Batteries and electronics ride on a tray ahead of the rover's mast feet. Design the beam that carries one side of it; two are needed a year.

Measure forward from the front face of the mast foot and down from the tray's underside. The foot is a welded-in square aluminium tube, 50 mm wide with a 3 mm wall, that reaches 164 mm down. The beam joins its outer flank. The tray is screwed down from above with M5 at 43, 245 and 345 mm, and should be backed up to about 490 mm.

The loaded tray weighs 23.5 kg, with its centre of mass 323 mm forward. Allow three times its weight for jolts. The belly's skin rises below: it lies 134 mm down at 217 mm forward, 69 at 403 and 34 at 495. A charger hangs 13 mm outboard of the tube's flank.

Half the tray at three times its weight is 11.75 × 9.81 × 3 = 346 N, which gives 112 N m at the tube. The skin leaves depth at the root and little at the tip, so the beam tapers from 144 to 22 mm and ends 495 mm forward.

It is one plate of 6061, laser-cut, because it has to be welded to an aluminium tube and two pieces justify nothing more. The root runs back across the full 50 mm of the flank for a long weld.

The plate is 10 mm thick because the tray's M5 screws go into its top edge: that leaves 2.5 mm beside each thread and still clears the charger by 3 mm. The threads are 12 mm deep and are tapped after welding.

Three triangular windows leave a truss and save weight. At the root the chords lie some 120 mm apart, so each bears about 930 N on 220 mm², only 4 MPa.

The model, in CadQuery:

```python
"""Tray beam.

X runs to the rover's rear, Y up and Z through the plate. X and Y count from the rover's pivot axis:
the front face of the mast foot lies at X = -205, and the tray's underside at Y = -51."""

import cadquery as cq

PITCH = {3: 0.5, 4: 0.7, 5: 0.8, 6: 1, 8: 1.25, 10: 1.5, 12: 1.75, 16: 2, 25: 1.5, 38: 1.5, 40: 1.5}
CORE = {3: 2.5, 4: 3.3, 5: 4.2, 6: 5, 8: 6.8, 10: 8.5, 12: 10.2, 16: 14, 25: 23.5}
SOLE = -215
STRUT = 20  # width of the bars of a truss
MAST = 50
POST_Y = -180
TRAY_Z, TRAY_T, BEAM_T = -45, 6, 10
TRAY_BOLTS, BEAM_TIP = (-248, -450, -550), -700


def opening(panel, strut=STRUT, radius=7):
    """The window of a truss whose bars run along the panel's edges."""
    return (
        cq.Workplane("XY")
        .polyline(panel).close()
        .offset2D(-strut / 2, "intersection")
        .extrude(BEAM_T)
        .edges("|Z").fillet(radius)
    )


def tapped(d, depth):
    """A blind tapped hole, from the origin down along Y: thread, run-out and drill point."""
    floor = depth + 3 * PITCH[d]
    return (
        cq.Workplane("XY")
        .polyline([(0, 0), (d / 2, 0), (d / 2, -depth), (CORE[d] / 2, -depth), (CORE[d] / 2, -floor), (0, -floor - 0.3 * CORE[d])])
        .close()
        .revolve(360, (0, 0, 0), (0, 1, 0))
    )


top, root, tip = TRAY_Z - TRAY_T, POST_Y + MAST / 2, BEAM_TIP
beam = (
    cq.Workplane("XY")
    .polyline([(root, top), (tip, top), (tip, top - 22), (root - MAST, SOLE + 20), (root, SOLE + 20)])
    .close()
    .extrude(BEAM_T)
)
for panel in (
    [(-215, top - 16), (-350, top - 16), (-215, -180)],
    [(-350, top - 16), (-350, -150), (-215, -180)],
    [(-350, top - 16), (-590, top - 16), (-350, -150)],
):
    beam = beam.cut(opening(panel))
for y in TRAY_BOLTS:
    beam = beam.cut(tapped(5, 12).translate((y, top, BEAM_T / 2)))

result = beam
```
